- Second reduction step in a toy bead launcher, between a crown gear and the wheel that cocks the piston.
- Datum: top of the case's boss, on the axis of a fixed 2 mm steel pin; heights up from there, mm.
- Driver: acetal pinion, 10 teeth, module 0.5, axis 15.5 away, teeth from 3.5 to 6.6 high.
- Driven: acetal wheel, 54 teeth, module 0.6, axis 19.2 away, from 0.2 to 3.3 high.
- Above: the piston's cylinder passes over at 6.7; nearer the axis, a hub of up to 2.8 radius may rise. The lid's boss ends at 13.25.
- Load: 5 N on the driven wheel's teeth when cocking, 16 N with the motor stalled.
- About 10 turns a second, greased.
- 100,000 a year.

The two centre distances settle the teeth: 52 of module 0.5 above, 10 of module 0.6 below, in one moulded piece, so no joint has to carry the torque. Both partners are acetal, so this gear is PA6, which wears less against them and bears shock.

The small pinion is the weak place. With 5 N on 3.1 mm of face its roots see about 13 MPa, and with 16 N in a stall about 43. Its root circle of 4.5 mm leaves 1.15 mm of wall round the 2.2 mm bore. In sharp root corners stalls would start cracks, since moist PA6 yields at about 45 MPa. So these corners have a radius of 0.18 mm, which still clears the driven wheel's tips.

The large wheel is 2.6 mm thick and ends at 6.3, under the cylinder with 0.4 mm to spare. Running so close, it must not wobble, so a slim 4.2 mm hub rises beside the piston almost to the lid and gives 13 mm of bore on the pin. Shallow dishes in both faces even out the web's thickness. Three pin gates, evenly spaced in the upper dish, fill the teeth evenly, and their marks lie sunk in its 0.7 mm; on the hub's end a mark would have only 0.15 mm under the lid's boss.

The part in CadQuery (millimetres):

```python
"""Middle gear. Its z = 0 is the large wheel's underside, 3.7 above the brief's datum.

WHEEL_LEVEL, MIDDLE_LEVEL and HUB_TOP are heights from the piston's axis, which lies 15.1 above that datum.
"""

import math
import cadquery as cq

SIDES = (-1, 1)  # left, right
BORE_DRAFT = 0.6
PIN_RUN = 2.2
PIN_BOSS = 4.2
FINE = 0.5
MEDIUM = 0.6
PRESSURE = 20
BACKLASH = 0.1
MIDDLE_TEETH = (52, 10)
WHEEL_LEVEL = -14.9
MIDDLE_LEVEL = -11.4
HUB_TOP = -2


def polar(r, angle):
    return (r * math.cos(math.radians(angle)), r * math.sin(math.radians(angle)))


def involute(angle):
    return math.tan(angle) - angle


def half_tooth(module, count, r):
    """Half the angle that a tooth takes at radius r, in degrees."""
    base = module * count / 2 * math.cos(math.radians(PRESSURE))
    return math.degrees((math.pi * module - BACKLASH) / (2 * module * count) + involute(math.radians(PRESSURE)) - involute(math.acos(min(base / r, 1))))


def gear(module, count, height, rounded=0):
    """A spur gear with a tooth on +x."""
    pitch = module * count / 2
    root, tip = pitch - 1.25 * module, pitch + module
    foot = max(pitch * math.cos(math.radians(PRESSURE)), root)
    foot = root if foot < root + 0.3 * module else foot
    middle = 0.55 * foot + 0.45 * tip

    def spot(r, side, centre):
        return polar(r, centre + side * half_tooth(module, count, r))

    outline = cq.Workplane("XY").moveTo(*spot(root, 1, 0))
    for k in range(count):
        angle, following = -360 * k / count, -360 * (k + 1) / count
        if foot > root:
            outline = outline.lineTo(*spot(foot, 1, angle))
        outline = (
            outline.threePointArc(spot(middle, 1, angle), spot(tip, 1, angle))
            .lineTo(*spot(tip, -1, angle))
            .threePointArc(spot(middle, -1, angle), spot(foot, -1, angle))
        )
        if foot > root:
            outline = outline.lineTo(*spot(root, -1, angle))
        outline = outline.threePointArc(polar(root, (angle + following) / 2), spot(root, 1, following))
    body = outline.close().extrude(height)
    if rounded:
        body = body.edges("|Z").filter(lambda e: math.hypot(e.Center().x, e.Center().y) < root + 0.01).fillet(rounded)
    return body


def turned(profile):
    """A profile of (r, z) revolved about z."""
    return cq.Workplane("XZ").polyline(profile).close().revolve(360, (0, 0), (0, 1))


def dish(inner, outer, z, depth):
    """The core of a gear's web on the face at z."""
    return turned([(inner, z), (outer, z), (outer - 0.3, z + depth), (inner + 0.3, z + depth)])


bottom = WHEEL_LEVEL - 0.1 - MIDDLE_LEVEL
top = HUB_TOP - MIDDLE_LEVEL
boss_tip = PIN_BOSS / 2 - (top - 2.6) * math.tan(math.radians(BORE_DRAFT))

wheel = gear(FINE, MIDDLE_TEETH[0], 2.6)
wheel = wheel.union(gear(MEDIUM, MIDDLE_TEETH[1], bottom, rounded=0.3 * MEDIUM))  # sharp roots would crack in stalls
wheel = wheel.cut(dish(4, 10.9, 0, 0.7)).cut(dish(4, 10.9, 2.6, -0.7))
wheel = wheel.union(turned([(0, 2.6), (PIN_BOSS / 2, 2.6), (boss_tip, top), (0, top)]))

# straight cored hole with a lead-in at the bottom
wheel = wheel.cut(
    turned([(0, bottom), (PIN_RUN / 2 + 0.3, bottom), (PIN_RUN / 2, bottom + 0.3), (PIN_RUN / 2, top), (0, top)])
)

result = wheel
```
